- Insulates a coil from the end of its steel tooth, and guides the wire while it is wound. Twelve teeth with a cap on each end: 240,000 a year.
- Datum: the stack's end face, the tooth's middle line, and radius from the motor axis.
- Tooth: 5.6 wide from radius 22.6 to 34.8, with the yoke beyond. A 1.6 hole at radius 36.6 can locate the cap.
- Coil: 0.5 wire, built up 2.8 high at the tip and 5.8 at the yoke.
- On the rear end only, two 1 mm terminal pins stand 36.4 out along the middle line and 4.5 to each side. They are pressed in and take the coil's ends.
- Stay within radius 39, where the housing begins, and outside 19.6, the bore. The next tooth is 30° away.
- 155 °C at the hot spot; 1920 V test; soldering heat at the pins.

Soldering heat, 155 °C and the pull of the wire point to a stiff, heat-proof plastic: PPS with 40 % glass, injection moulded. The mould parts at the face that lies on the stack.

A bed 2.5 high and as wide as the tooth carries the end turns. Its 0.5 edge radius keeps the wire from a sharp bend.

Two walls hold the coil in. With the bed, it reaches 5.3 at the tip and 8.3 at the yoke, so the walls are 6 and 8.5 high. The outer one ends at radius 38.6, which leaves 0.4 to the housing.

The outer wall also holds the pins, in 0.99 holes 5 deep, for a light press fit. Below it, a tapered peg 2.5 long, 1.5 across at its root, finds the hole in the stack. All caps are alike; those on the front end leave their pin holes empty.

The model, in OpenSCAD:

```openscad
// End cap.

$fn = 96;

TOOTH_W = 5.6;
TOOTH_ROOT = 22.6;
YOKE_AT = 34.8;
PEG_D = 1.6;
PEG_AT = 36.6;
PEG_L = 2.5;
PEG_PLAY = 0.1;
CAP_R = 38.6;
CAP_HALF = 7.7;
CAP_BED = 2.5;
CAP_BED_R = 0.5;
CAP_INNER_AT = 21;
CAP_INNER_HALF = 5;
CAP_DRAFT = 0.75;
CAP_INNER_H = 6;
CAP_OUTER_H = 8.5;
PIN_D = 1;
PIN_SUNK = 5;
PIN_FIT = 0.01;
PIN_AT = [36.4, 4.5];
eps = 0.01;

// A block from x = from, centred on y, its four sides drafted inwards going up.
module drafted_block(from, length, width, height) {
    inset = height * tan(CAP_DRAFT);
    translate([from + length / 2, 0, 0])
        linear_extrude(height, scale = [1 - 2 * inset / length, 1 - 2 * inset / width])
            square([length, width], center = true);
}

module outer_wall() {
    intersection() {
        cylinder(h = CAP_OUTER_H, r1 = CAP_R, r2 = CAP_R - CAP_OUTER_H * tan(CAP_DRAFT), $fn = 360);
        drafted_block(YOKE_AT, CAP_R, 2 * CAP_HALF, CAP_OUTER_H);
    }
}

// Only the upper corners are rounded: the lower ones are cut off at z = 0.
module bed_outline() {
    intersection() {
        offset(r = CAP_BED_R) offset(delta = -CAP_BED_R)
            polygon([
                [-TOOTH_W / 2 - 0.04, -CAP_BED],
                [TOOTH_W / 2 + 0.04, -CAP_BED],
                [TOOTH_W / 2 - 0.04, CAP_BED],
                [0.04 - TOOTH_W / 2, CAP_BED]
            ]);
        translate([-TOOTH_W, 0]) square([2 * TOOTH_W, 2 * CAP_BED]);
    }
}

module peg() {
    r = (PEG_D - PEG_PLAY) / 2;
    rotate_extrude()
        polygon([[0, -PEG_L], [r - 0.1, -PEG_L], [r, 0], [r, 1], [0, 1]]);
}

module end_cap() {
    difference() {
        union() {
            // outer wall, on the yoke
            outer_wall();
            // inner wall, on the tip
            drafted_block(CAP_INNER_AT, TOOTH_ROOT - CAP_INNER_AT, 2 * CAP_INNER_HALF, CAP_INNER_H);
            // bed for the end turns
            translate([TOOTH_ROOT - 0.5, 0, 0])
                rotate([90, 0, 90])
                    linear_extrude(YOKE_AT - TOOTH_ROOT + 1)
                        bed_outline();
            translate([PEG_AT, 0, 0]) peg();
        }
        for (side = [1, -1])
            translate([PIN_AT[0], side * PIN_AT[1], CAP_OUTER_H - PIN_SUNK])
                cylinder(h = PIN_SUNK + eps, d = PIN_D - PIN_FIT);
    }
}

end_cap();
```
